Datum: the case's underside, on its centre line at the front face; x right, y back, z up.

- Carries electronics above water pipes.
- On top: two supply cages, stitch welded to the shelf, 77 mm wide, at x = 86.5 and 165.5, reaching forward from the rear to y = 868.5, with supplies of 1 kg each; their floor is at z = 121. Ahead of them, a 152 × 108 mm circuit board, centred on x = 126, y = 814, with fixings at x 0 and ±71, y -28 and +35 from there. A tie bar for the cables, 152 mm wide and centred on x = 126, is spot welded to the shelf's front face, from z = 99 up.
- Rear panel: inner face at y = 1,053.5, three M5 screws at z = 111, x = 60, 126 and 192.
- Floor at z = 4.6, two M6 studs, 7.5 mm across at the weld, at x = 58.5 and 121.5, y = 774.
- Pipes of 38.1 mm run back at x = 90, z = 43.6 and at x = 153, z = 75. The second has a 54 mm round plate at the rear panel.
- Room: x 43 to 210, y from 736.
- An earth connection is needed; 400 a year.

The rear panel can hold one end, so the shelf needs just one leg at the front. I fold it from 1.52 mm DC01 steel, laser cut, and zinc plate it against damp, but only once the cages and the tie bar are welded on: welding burns zinc off, and the fumes are harmful.

The top is 160 mm wide and 297 long, from y = 756. Side rims, 16 mm deep, stiffen it. The leg stands over the first pipe: an arch 44 mm wide, concentric with the pipe, leaves 3 mm all round and makes two feet. Their 9 mm holes let the studs' 7.5 mm feet sit 0.75 mm off centre.

Over the second pipe the front flange stops at z = 97, 3 mm above the tube. The rear flange stops at z = 103, just above the round plate.

Three 6.4 mm holes in the rear flange take M5 clinch nuts, so the panel's screws go in from outside. Six 4.2 mm holes take the board's standoffs, and a 6 mm hole takes the earth stud.

CAD program (OpenSCAD, mm):

```openscad
// Shelf. Carries the supplies and the controller above the pipes; its leg straddles the facility pipe.

$fn = 96;

T = 1.52;
BEND_R = 1.52;
PAN_T = 3.04;
CORNER = T + BEND_R;
CLINCH_HOLE = [[3, 4.2], [4, 5.4], [5, 6.4]];
DEPTH = 1055;
FOOT_FLOAT = 9;
DECK = T + PAN_T;
HX_EDGE = 39;
FOOT_L = 28;
FOOT_HOLE = 18;
LOW_Z = DECK + HX_EDGE;
VALVE_X = 90;
BAY_X = 126;
SHELF_W = 160;
SHELF_Y = 756;
SHELF_Z = 121;
SHELF_RIM = 16;
SHELF_SCREW_Z = 111;
SHELF_SCREW_PITCH = 66;
SHELF_ARCH = 44;
SHELF_FOOT_W = 19;
BOARD_Y = 814;
BOARD_HOLES = [for (x = [-71, 0, 71], y = [-28, 35]) [x, y]];
SHELF_EARTH = [86.5, 1010];

SHELF_SCREWS = [for (i = [-1, 0, 1]) [BAY_X + i * SHELF_SCREW_PITCH, SHELF_SCREW_Z]];
SHELF_FEET = [for (s = [-1, 1]) [VALVE_X + s * (SHELF_ARCH + SHELF_FOOT_W) / 2, SHELF_Y + FOOT_HOLE]];

z = SHELF_Z - T / 2;
rear = DEPTH - 1.5 * T;
eps = 0.1;

// Points of a quarter bend about c, from angle a to angle b
function bend(c, r, a, b, n = $fn / 4) =
    [for (i = [0 : n]) let (t = a + (b - a) * i / n) c + r * [cos(t), sin(t)]];

// The section of the shelf's deck with a rim bent down at each end, to start_z and end_z.
module channel(start, end, start_z, end_z) {
    c1 = [start + CORNER, SHELF_Z - CORNER];
    c2 = [end - CORNER, SHELF_Z - CORNER];
    polygon(concat(
        [[start, start_z]],
        bend(c1, CORNER, 180, 90),
        bend(c2, CORNER, 90, 0),
        [[end, end_z], [end - T, end_z]],
        bend(c2, BEND_R, 0, 90),
        bend(c1, BEND_R, 90, 180),
        [[start + T, start_z]]
    ));
}

// Deck with its side rims
module sides() {
    translate([0, DEPTH - T - CORNER, 0])
        rotate([90, 0, 0])
            linear_extrude(DEPTH - T - SHELF_Y - 2 * CORNER)
                channel(
                    BAY_X - SHELF_W / 2,
                    BAY_X + SHELF_W / 2,
                    SHELF_Z - SHELF_RIM,
                    SHELF_Z - SHELF_RIM
                );
}

// Deck with its front and rear rims
module ends() {
    translate([BAY_X - SHELF_W / 2 + CORNER, 0, 0])
        rotate([90, 0, 90])
            linear_extrude(SHELF_W - 2 * CORNER)
                channel(SHELF_Y, DEPTH - T, SHELF_Z - 24, SHELF_Z - SHELF_RIM - 2);
}

// Leg and foot
module leg() {
    c = [SHELF_Y + CORNER, DECK + CORNER];
    translate([BAY_X - SHELF_W / 2 + CORNER, 0, 0])
        rotate([90, 0, 90])
            linear_extrude(SHELF_ARCH + 2 * SHELF_FOOT_W)
                polygon(concat(
                    [[SHELF_Y, SHELF_Z - SHELF_RIM]],
                    bend(c, CORNER, 180, 270),
                    [[SHELF_Y + FOOT_L, DECK], [SHELF_Y + FOOT_L, DECK + T]],
                    bend(c, BEND_R, 270, 180),
                    [[SHELF_Y + T, SHELF_Z - SHELF_RIM]]
                ));
}

// Arch over the facility pipe
module arch() {
    translate([VALVE_X, SHELF_Y + FOOT_L + eps, 0])
        rotate([90, 0, 0])
            linear_extrude(FOOT_L + 2 * eps)
                hull()
                    for (s = [-1, 1])
                        translate([0, s * LOW_Z])
                            circle(d = SHELF_ARCH);
}

module foot_holes() {
    for (p = SHELF_FEET)
        translate([p.x, p.y, DECK])
            cylinder(d = FOOT_FLOAT, h = 4 * T, center = true);
}

module board_holes() {
    for (p = BOARD_HOLES)
        translate([BAY_X + p.x, BOARD_Y + p.y, z])
            cylinder(d = lookup(3, CLINCH_HOLE), h = 2 * T, center = true);
}

module earth_hole() {
    translate([SHELF_EARTH.x, SHELF_EARTH.y, z])
        cylinder(d = 6, h = 2 * T, center = true);
}

module screw_holes() {
    for (p = SHELF_SCREWS)
        translate([p.x, rear, p.y])
            rotate([90, 0, 0])
                cylinder(d = lookup(5, CLINCH_HOLE), h = 2 * T, center = true);
}

module shelf() {
    difference() {
        union() {
            sides();
            ends();
            leg();
        }
        arch();
        foot_holes();
        board_holes();
        earth_hole();
        screw_holes();
    }
}

shelf();
```
